- Carries one row of eight magnets on a servo motor's rotor and closes their field. Two identical cores stand end to end.
- Datum: the shaft's axis and the key's middle.
- Shaft: seat 30.03 mm; key 8 wide, its top at radius 18, shared by both cores.
- Magnets: inner radius 35.5, 42° wide, 22.8 long, bonded on.
- The two rows must be offset by 7.5°.
- Each core has 23 mm of length.
- The field is steady as seen from the rotor.
- Each core should bring at least 3 kg cm² of inertia.
- Peak torque: 7.05 N m a core; 2000 rpm.
- 40,000 a year.

A steady field causes little eddy current, so the core can be solid. Its section is constant, which suits iron powder: ribs and keyway come from the die, and only the bore is machined.

At 71 mm outside, 30 mm bore and 23 mm length, the core weighs about 0.52 kg and gives 0.5 × 0.52 × (35.5² + 15²) = 390 kg mm², or 3.9 kg cm².

The keyway lies 3.75° off the middle of a pole. With the second core turned over on the same key, its row lies 3.75° off the other way, so one tool gives the 7.5° offset.

Eight ribs, 0.8 mm high, stand between the magnets and space them for bonding. The bore is finished to 30.00 mm, 0.03 mm under the shaft. The key's side sees 470 N at peak, about 9 MPa. The keyway clears the key's top by 0.3 mm.

The part in CadQuery (millimetres):

```python
"""Rotor core."""

import cadquery as cq

SHEETS = 92
SHEET_T = 0.5
STACK_L = SHEETS * SHEET_T
POLES, SKEW = 8, 7.5
CORE_D, CORE_BORE, CORE_L = 71, 30, STACK_L / 2
KEY_W = 8
KEY_ROOM = 3.3
CORE_TIGHT = 0.03

CORE_SEAT_R = (CORE_BORE + CORE_TIGHT) / 2


def core_section(length):
    """A rib stands between each two magnets. The keyway lies half the skew off a pole, so that a core turned over gives the second row."""
    keyway = (
        cq.Workplane("XY")
        .box(CORE_BORE / 2 + KEY_ROOM, KEY_W + 0.1, length, centered=(False, True, False))
        .edges("|Z")
        .fillet(0.4)
    )
    return (
        cq.Workplane("XY")
        .circle(CORE_D / 2)
        .extrude(length)
        .polarArray(CORE_D / 2, (360 / POLES + SKEW) / 2, 360, POLES)
        .circle(0.8)
        .extrude(length)
        .cut(keyway)
    )


def pressed_bore(length, tight):
    """The bore of what is pressed onto the core seat, with a lead-in at each end, as (radius, z)."""
    r = CORE_SEAT_R - tight / 2
    return [(r + 0.4, length), (r, length - 0.4), (r, 0.4), (r + 0.4, 0)]


CORE_FIT = pressed_bore(CORE_L, CORE_TIGHT)

bore = (
    cq.Workplane("XZ")
    .polyline([(0, CORE_L), *CORE_FIT, (0, 0)])
    .close()
    .revolve(360, (0, 0, 0), (0, 1, 0))
)

result = core_section(CORE_L).cut(bore)
```
